The outer link of a robot arm is open underneath, where its wrist pulley is fitted. This part closes that opening. The datum is the wrist axis, on the machined rim; x runs away from the elbow.

- Opening: R79 about the axis, joined by tangents to corners of R14 about (-220, +-48).
- The flat rim is at least 18 mm wide all round.
- M5 threads: (-240, +-66), (-110, +-81), (43, +-74.5) and (86, 0).
- When the arm folds, the screw heads of the link below pass 12 mm under the rim. Keep 5 mm clear of them, screws included.
- The arm carries glass in a cleanroom: belt dust stays inside, and sealant may be used.
- No load. Every gram moves with the arm.
- Two on each robot, 300 a year.

Only 12 mm separate the rim from the screw heads that pass below, and 5 of them must stay free. A flat sheet of 3 mm with low button heads of 2.75 mm takes 5.75 mm and leaves about 6.

Aluminium 5052-H32 keeps the moving mass small. Laser cutting gives the drop-shaped outline and all seven holes at once, so no tool is needed for 300 a year. The cover is painted.

The outline runs round the wrist at R97 and ends in corners of R24 about (-230, +-58). It overlaps the opening by 18 mm at the round end and 20 mm at the tail, which is room enough for a film of sealant with the 5.5 mm holes in it.

CAD program (CadQuery, mm):

```python
"""Wrist cover. x counts from the elbow's axis, so the wrist's axis is at x = 900; z points up, and the face at z = 3 lies on the rim."""

import math
import cadquery as cq

ARM = 900  # centres of all four arm links
SHEET = 3  # flat covers; all covers close on machined rims, with a film of sealant that isn't drawn
CLEAR = {4: 4.5, 5: 5.5, 6: 6.6, 8: 9, 10: 11, 12: 13.5, 16: 17.5}


def polar(radius, angle, x=0, y=0):
    return x + radius * math.cos(math.radians(angle)), y + radius * math.sin(math.radians(angle))


def pairs(*points):
    return [(x, side * y) for x, y in points for side in (1, -1)]


WRIST_COVER_OUTLINE = [(670, -58, 24), (ARM, 0, 97)]  # circles (x, y, r) of the lower half, joined by tangents
WRIST_COVER_SCREWS = pairs((660, 66), (790, 81), polar(86, 60, ARM)) + [polar(86, 0, ARM)]

(x, y, r), (wrist_x, wrist_y, wrist_r) = WRIST_COVER_OUTLINE

# direction from both centres to the ends of the lower tangent
tangent = math.degrees(
    math.atan2(wrist_y - y, wrist_x - x)
    - math.acos((r - wrist_r) / math.hypot(wrist_x - x, wrist_y - y))
)
middle = (180 - tangent) / 2  # halfway round the upper corner

plate = (
    cq.Workplane("XY")
    .moveTo(*polar(r, tangent, x, y))
    .lineTo(*polar(wrist_r, tangent, wrist_x, wrist_y))
    .threePointArc((wrist_x + wrist_r, wrist_y), polar(wrist_r, -tangent, wrist_x, wrist_y))
    .lineTo(*polar(r, -tangent, x, -y))
    .threePointArc(polar(r, middle, x, -y), (x - r, -y))
    .lineTo(x - r, y)
    .threePointArc(polar(r, -middle, x, y), polar(r, tangent, x, y))
    .close()
    .extrude(SHEET)
)

result = (
    plate.faces(">Z")
    .workplane(origin=(0, 0, 0))
    .pushPoints(WRIST_COVER_SCREWS)
    .hole(CLEAR[5])
)
```
